A levelling plate swings at the elbow of a palletizing robot on a stub axle, which stands in a 280 mm seat, 25 mm deep, with eight M10 threads on a 258 mm circle, in an aluminium arm. Measured from the seat's floor, a lip seal for a 70 mm shaft lies at 32 to 40 mm, and two taper roller bearings of 60 mm bore have their inner rings at 41.25 to 63.25 and 82.75 to 104.75 mm, to be clamped by a 70 mm washer with an M12 screw over a shim of about 1 mm. In running, two rods load the plate with up to 10 kN across the axle, in a plane 11 mm below the floor; blows from an end stop come on top and will be measured on the first of 300 a year.

The rods pull outside the bearings' span, so the plate pries on the axle. With load centres about 60 mm apart, the outer bearing carries some 9 kN, which bends the 60 mm journal with 0.54 kN m. Its modulus is 21,200 mm³, so it sees about 25 MPa. C45 is ample for running; the end-stop blow is still to be tested.

I turn it in one piece, so that journal, seal land and spigot share an axis. The flange fills the seat at 279.96 mm. It is 15 mm thick, so the 10 mm screw heads lie flush with the arm's face.

A 70 mm land serves the seal and ends at 41.25 mm as the first ring's shoulder. The journal, 59.98 mm, lets the rings slide on. It stops at 103.75 mm, 1 mm short of the end of the second ring, and the shim in that gap sets the bearings. The M12 thread is 26 mm deep in the solid end.

The model, in FreeCAD:

```python
"""Elbow hub."""

import math
import FreeCAD as App
import Part
from FreeCAD import Vector


def polar(r, degrees, centre=(0, 0)):
    return centre[0] + r * math.cos(math.radians(degrees)), centre[1] + r * math.sin(math.radians(degrees))


def circle_of(d, count, start=0.0, centre=(0, 0)):
    return [polar(d / 2, start + 360 * k / count, centre) for k in range(count)]


LEAD = 1  # lead-in at the journal's end
FIT = 0.04  # taken off a pilot or a shaft; half of it where it locates a motor or a bearing, twice where it slides
TIGHT = 0.03  # the interference of a bearing's ring
PITCH = {3: 0.5, 4: 0.7, 5: 0.8, 6: 1, 8: 1.25, 10: 1.5, 12: 1.75, 14: 1.5, 16: 2, 20: 2.5, 24: 2}
TAP_DRILL = {3: 2.5, 4: 3.3, 5: 4.2, 6: 5, 8: 6.8, 10: 8.5, 12: 10.2, 14: 12.5, 16: 14, 20: 17.5, 24: 22}
CLEAR = {3: 3.4, 4: 4.5, 5: 5.5, 6: 6.6, 8: 9, 10: 11, 12: 13.5, 16: 17.5, 20: 22}
PILOT_DEPTH = 6
ELBOW_OUT = 106
HEAD_Z = (ELBOW_OUT - PILOT_DEPTH, 255)
HEAD_SEAT = [(280, 25)]
HUB_BOLTS = circle_of(258, 8, 22.5)
PLATE_Z = (262, 337)
HUB_BEARING = (60, 110, 23.75, 22, 19)
HUB_SEAL = (70, 110, 8)
SHIM_T = 1
HUB_SEAT = [(110 - TIGHT, 26), (98, 36)]
HUB_FAR_SEAT = [(110 - TIGHT, 33), (98, 42)]
HUB_FLANGE_T = 15


def half_section(corners):
    """The half section (r, z) of a round shape about the z axis."""
    points = [Vector(r, 0, z) for r, z in corners]
    return Part.Face(Part.makePolygon(points + points[:1]))


def round_body(corners):
    return half_section(corners).revolve(Vector(0, 0, 0), Vector(0, 0, 1), 360)


def broken(corners, size=0.5):
    """A half section (r, z), counter-clockwise, with its outside corners chamfered; (r, z, c) has a chamfer of its own."""
    out = []
    for a, b, c in zip(corners[-1:] + corners[:-1], corners, corners[1:] + corners[:1]):
        back = Vector(a[0] - b[0], a[1] - b[1], 0).normalize()
        on = Vector(c[0] - b[0], c[1] - b[1], 0).normalize()
        cut = b[2] if len(b) > 2 else size
        if b[0] > 0 and cut and back.cross(on).z < -0.9:
            out += [(b[0] + cut * way.x, b[1] + cut * way.y) for way in (back, on)]
        else:
            out.append(b[:2])
    return out


def holes(z, points, d, depth):
    return [Part.makeCylinder(d / 2, depth, Vector(x, y, z - depth)) for x, y in points]


def tapped(z, points, d, depth):
    """Blind threads, drilled three pitches deeper."""
    floor = -depth - 3 * PITCH[d]
    hole = round_body([(0, floor), (TAP_DRILL[d] / 2, floor), (TAP_DRILL[d] / 2, -depth), (d / 2, -depth), (d / 2, 0), (0, 0)])
    return [hole.translated(Vector(x, y, z)) for x, y in points]


def journal_end(bore, d, z):
    """The end of a journal that a ring slides onto, with its lead-in."""
    return [((d - FIT / 2) / 2, z - LEAD), ((d - FIT / 2) / 2 - LEAD, z), (bore / 2, z)]


HUB_Z = HEAD_Z[1] - HEAD_SEAT[0][1]
HUB_SHOULDER = PLATE_Z[0] + HUB_FAR_SEAT[0][1] - HUB_BEARING[2] - HUB_Z
HUB_CLAMP = PLATE_Z[1] - HUB_SEAT[0][1] + HUB_BEARING[2] - HUB_Z

flange, land, end = (HEAD_SEAT[0][0] - FIT) / 2, HUB_SEAL[0] / 2, journal_end(0, HUB_BEARING[0], HUB_CLAMP - SHIM_T)
hub = round_body(broken([(0, 0), (flange, 0), (flange, HUB_FLANGE_T), (land, HUB_FLANGE_T), (land, HUB_SHOULDER), (end[0][0], HUB_SHOULDER), *end]))
hub = hub.cut(holes(HUB_FLANGE_T, HUB_BOLTS, CLEAR[10], HUB_FLANGE_T))
hub = hub.cut(tapped(HUB_CLAMP - SHIM_T, [(0, 0)], 12, 26))

result = hub
Part.show(result)
```
